Shell of a lifting head, over its top, front and rear. Datum: middle of the top; X along the head.

- End walls: outer faces 660 mm apart, 456 mm wide, 196 mm high with the cover; M5 screws 17 mm in from each end, at Y -170, 0 and 170.
- A 30 mm square lance passes at (-220, 0).
- Hatch, 260 x 200 mm with a brim, centred at (-15, 0); M5 on 200 x 226.
- Cable chain bracket: cable at (173, -200); two M4 screws 27 mm beside it, 32 mm apart.
- Front: sensor bracket, M5 at X -195 and -167, 161 mm down; its lead enters at X -170, 183 mm down.
- Rear: a shuttle, 304 mm wide, can stand up to 24 mm above the lower edge.
- Chain load under 10 N.
- 20 a year.

A shell that carries almost nothing should be light, since the head is lifted for every timber. DC01 sheet of 1.5 mm, laser-cut, with two folds, gives top, front and rear in one piece; the end walls close it. Powder coat protects it.

Sheet this thin holds no thread, so hatch, chain bracket and sensor bracket screw into clinch nuts pressed into round holes. The end walls' screws pass through plain 5.5 mm holes.

The rear wall has a notch 340 mm wide and 32 mm high. Without it, the edge would strike the shuttle when the head sinks to its lowest over it; with it, 8 mm stay free above and 18 mm on each side.

The lance gets an opening of 50 x 54 mm. Under the hatch, a window of 230 x 180 mm gives hands a way in, and its rim takes the hatch's screws.

CAD program (OpenSCAD, mm):

```openscad
// Head cover.

$fn = 96;
eps = 0.01;

CLEAR_5 = 5.5;
CLINCH_4 = 5.4;  // shank
CLINCH_5 = 6.4;
HEAD_X = 285;
LANCE_X = 65;
HEAD_L = 660;
HEAD_W = 460;
HEAD_Z0 = 1072;
HEAD_Z1 = 1268;
COVER_T = 1.5;
SHUTTLE_NOTCH = [340, 32];  // in the rear wall
COVER_SCREW_IN = 17;
COVER_SCREW_YS = [-170, 0, 170];
LANCE_WAY = 50;
LANCE_WAY_Y = [-25, 29];
GROMMET_HOLE = 16;
EYE_CABLE_HOLE = 6.4;
HATCH_X = 270;
HATCH_L = 260;
HATCH_W = 200;
HATCH_GRID = [200, 226];
EYE_X = 115;
EYE_Z = 1089;
EYE_SCREW_XS = [-25, 3];
EYE_SCREW_Z = 18;
EYE_SENSOR_T = 8;
LINK_PITCH = 50;
LINK_TURN = 30;
CHAIN_HOLES = [[-27, -16], [-27, 16]];

// The chain runs out from its foot, turns half round and runs back.
CHAIN_X = 645;
CHAIN_Y = -200;
CHAIN_END_X = CHAIN_X - LINK_PITCH / tan(LINK_TURN / 2);

COVER_BOLTS = [for (s = [-1, 1], y = COVER_SCREW_YS) [s * (HEAD_L / 2 - COVER_SCREW_IN), y]];
HATCH_BOLTS = [for (a = [-1, 1], b = [-1, 1])
    [HATCH_X - HEAD_X + a * HATCH_GRID[0] / 2, b * HATCH_GRID[1] / 2]];
CHAIN_END = [CHAIN_END_X - HEAD_X, CHAIN_Y];
CHAIN_END_BOLTS = [for (p = CHAIN_HOLES) CHAIN_END + p];

t = COVER_T;
front = -HEAD_W / 2;
height = HEAD_Z1 - HEAD_Z0;

// Outline across the head, its top corners rounded about the bend centres.
module outline(r, bottom) {
    x = HEAD_W / 2 - 2 * t;
    hull() {
        for (s = [-1, 1])
            translate([s * x, -2 * t]) circle(r);
        translate([-x - r, bottom]) square([2 * (x + r), 1]);
    }
}

// Square bends of inner radius t, with their flanges.
module folded_sheet() {
    rotate([90, 0, 90])
        linear_extrude(HEAD_L, center = true)
            difference() {
                outline(2 * t, -height);
                outline(t, -height - 2);
            }
}

module top_window(size, middle, radius) {
    translate([middle[0], middle[1], -t - eps])
        linear_extrude(t + 2 * eps)
            offset(r = radius) offset(delta = -radius)
                square(size, center = true);
}

module top_bore(d, mouths) {
    for (p = mouths)
        translate([p[0], p[1], -t - eps])
            cylinder(d = d, h = t + 2 * eps);
}

module front_bore(d, x, z) {
    translate([x, front - eps, z])
        rotate([-90, 0, 0])
            cylinder(d = d, h = t + 2 * eps);
}

difference() {
    folded_sheet();

    top_window([LANCE_WAY, LANCE_WAY_Y[1] - LANCE_WAY_Y[0]],
               [LANCE_X - HEAD_X, (LANCE_WAY_Y[0] + LANCE_WAY_Y[1]) / 2], 6);
    top_window([HATCH_L - 30, HATCH_W - 20], [HATCH_X - HEAD_X, 0], 10);
    translate([-SHUTTLE_NOTCH[0] / 2, 0, -height - SHUTTLE_NOTCH[1]])
        cube([SHUTTLE_NOTCH[0], HEAD_W, 2 * SHUTTLE_NOTCH[1]]);
    top_bore(GROMMET_HOLE, [CHAIN_END]);
    top_bore(CLEAR_5, COVER_BOLTS);
    top_bore(CLINCH_5, HATCH_BOLTS);
    top_bore(CLINCH_4, CHAIN_END_BOLTS);
    for (x = EYE_SCREW_XS)
        front_bore(CLINCH_5, EYE_X + x - HEAD_X, EYE_Z + EYE_SCREW_Z - HEAD_Z1);
    front_bore(EYE_CABLE_HOLE, EYE_X - HEAD_X, EYE_Z - EYE_SENSOR_T / 2 - HEAD_Z1);
}
```
